We need the outer tube of a tilting camera head. The origin is on the tilt axis, x along it, y forward.

A steel cradle with the lens slides in from one end. It is 60 mm across its flat cheeks, 25.6 mm long there, and its corners reach a radius of 32.7 mm. Pivots with 24 mm collars seat at x = ±43. Their 9.8 mm pilots and three M2.5 screws on a 9 mm radius run into the cradle at x = ±30.

The arms' round faces, 55.4 mm across, lie at x = ±41.3. From each a spigot of 24.5 mm radius reaches in to x = ±37. Its 2 mm end plate has a hole of 13.5 mm radius around the tilt axis, and from this a notch out to 22 mm radius, 154° long and centred upwards, which must stop the tilt at −32° and +92°.

A cap closes the rear at y = −52 and a bezel the front at y = 61. Each has two 12 mm wide fingers at the sides, which catch on edges at y = ∓24, and each must come off for service. A hand may push 80 N, 75 mm from the axis. 20,000 a year.

A closed tube needs no joint along its length and is stiffer than two halves, so I mould it in one piece of PC-ABS, with slides from both ends and both sides.

The bore is 33 mm in radius in the middle, just past the cradle's corners, and opens by 0.6° towards each end for the slides. The wall is 2.7 mm in the middle and 2 mm at the rear.

Hubs of 55.6 mm diameter reach to x = ±40, 1.3 mm from the arms. They are cored from outside and take in the spigots. Inside them, pedestals fill the 13 mm between collar and cradle, so the screws clamp a solid path. The cradle's seats have ramps, since it fits without play.

One lug per side, 3.5 mm thick, runs in the arm's notch. When both touch, the hand puts 80 × 75 / 19.25 / 2 = 156 N on each, or about 19 MPa at its root.

The windows for the fingers lie inside the hubs, out of sight. Small notches underneath at both ends take a blade.

The part in FreeCAD (millimetres):

```python
"""Barrel."""

from math import asin, cos, radians, sin, tan

import FreeCAD as App
import Part
from FreeCAD import Vector

WALL, DRAFT = 2, 1
POST_D = 6
HUB_R = 28
HUB_X = 40
SPIGOT_X = 37
TILT = (-32, 92)
TILT_LUG = (17.5, 21)
TILT_LUG_ARC = 30
PIVOT_X = 43
PILOT_D = 9.8
BOLT_R = 9
BOLT_CLEAR = 2.9
JOURNAL_D = 10
HEAD_R = 35.7
FLARE = 0.15
BARREL_Y = (-52, 61)
BORE_R = 33
BORE_DRAFT = 0.6
CRADLE_X = 30
SEAT_R = 13.8
CATCH_Y = 24
FINGER_W = 12
PRY_NOTCH = (8, 0.8)
BOLTS = (0, 120, 240)

ORIGIN = Vector(0, 0, 0)
X, Y = Vector(1, 0, 0), Vector(0, 1, 0)


def slope(angle):
    return tan(radians(angle))


def head_r(y):
    return HEAD_R + y * slope(FLARE)


def bore_r(y):
    return BORE_R + abs(y) * slope(BORE_DRAFT)


def turned(axis, *corners):
    """The outline through corners (r, distance along the axis), revolved about the axis."""
    outline = [axis * along + Vector(0, 0, -r) for r, along in corners]
    return Part.Face(Part.makePolygon(outline + outline[:1])).revolve(ORIGIN, axis, 360)


def boss(d, tip, root):
    """A drafted post along x with its tip on x = tip and its root at x = root."""
    root_r = d / 2 + abs(root - tip) * slope(DRAFT)
    return turned(X, (0, tip), (d / 2, tip), (root_r, root), (0, root))


def core_pin(d, mouth, end):
    """A drafted hole along x with its mouth on x = mouth."""
    end_r = d / 2 - abs(end - mouth) * slope(BORE_DRAFT)
    return turned(X, (0, mouth), (d / 2, mouth), (end_r, end), (0, end))


def sector(x, r0, r1, arc, middle, grow=0):
    """The outline of a ring sector at x, with all its sides moved out by grow."""
    r0, r1 = r0 - grow, r1 + grow

    def at(r, side):
        a = radians(middle + side * arc / 2) + side * asin(grow / r)
        return Vector(x, r * cos(a), r * sin(a))

    return Part.Wire(
        [
            Part.Arc(at(r0, -1), at(r0, 0), at(r0, 1)).toShape(),
            Part.LineSegment(at(r0, 1), at(r1, 1)).toShape(),
            Part.Arc(at(r1, 1), at(r1, 0), at(r1, -1)).toShape(),
            Part.LineSegment(at(r1, -1), at(r0, -1)).toShape(),
        ]
    )


def both_sides(shape):
    """The shape and its mirror image across x = 0."""
    return [shape, shape.mirror(ORIGIN, X)]


def at_bolts(shape):
    """Copies of a shape on the x axis, one at each bolt."""
    top = shape.translated(Vector(0, 0, BOLT_R))
    return [top.rotated(ORIGIN, X, angle - 90) for angle in BOLTS]


(rear, front), floor = BARREL_Y, CRADLE_X + WALL
tube = turned(Y, (0, rear), (head_r(rear), rear), (head_r(front), front), (0, front))
barrel_bore = turned(Y, (0, rear), *[(bore_r(y), y) for y in (rear, 0, front)], (0, front))

hub = Part.makeCylinder(HUB_R - 0.2, 2 * HUB_X, Vector(-HUB_X, 0, 0), X)
hub = hub.makeChamfer(0.3, [edge for edge in hub.Edges if isinstance(edge.Curve, Part.Circle)])
body = hub.cut(both_sides(boss(2 * (HUB_R - WALL - 0.3), 0, HUB_X))).fuse(tube)

# tilt stop lugs
lug_x, lug_depth = SPIGOT_X + WALL, 12
lug_sector = (*TILT_LUG, TILT_LUG_ARC - 0.3, 90 - sum(TILT) / 2)
lug = Part.makeLoft(
    [
        sector(lug_x, *lug_sector),
        sector(lug_x - lug_depth, *lug_sector, grow=lug_depth * slope(DRAFT)),
    ],
    True,
)
body = body.fuse(both_sides(lug))

# seats for the cradle, which springs the barrel as it rides up their ramps
seat = turned(
    X,
    (0, CRADLE_X),
    (SEAT_R, CRADLE_X),
    (SEAT_R + WALL, CRADLE_X + 0.8),
    (SEAT_R + WALL + 0.1, CRADLE_X + 6),
    (0, CRADLE_X + 6),
)
recess = boss(2 * SEAT_R, floor, floor + 6)
body = body.cut(barrel_bore.cut(both_sides(seat))).cut(both_sides(recess))

# windows for the snap fingers
windows = [
    Part.makeBox(2 * SPIGOT_X, 3, FINGER_W + 1, Vector(-SPIGOT_X, y, -(FINGER_W + 1) / 2))
    for y in (CATCH_Y - 3, -CATCH_Y)
]
body = body.cut(windows)

# pedestals for the trunnions
pedestal = boss(JOURNAL_D + 3.6, PIVOT_X, floor).fuse(at_bolts(boss(POST_D - 0.4, PIVOT_X, floor)))
holes = Part.makeCompound(
    [core_pin(PILOT_D + 0.4, PIVOT_X, CRADLE_X)]
    + at_bolts(core_pin(BOLT_CLEAR + 0.1, PIVOT_X, CRADLE_X))
)
body = body.fuse(both_sides(pedestal)).cut(both_sides(holes))

# notches underneath, where a blade prises cap and bezel off
notches = [
    Part.makeBox(
        PRY_NOTCH[0],
        2 * PRY_NOTCH[1],
        8,
        Vector(-PRY_NOTCH[0] / 2, end - PRY_NOTCH[1], -BORE_R - 4),
    )
    for end in BARREL_Y
]
result = body.cut(notches).removeSplitter()
Part.show(result)
```
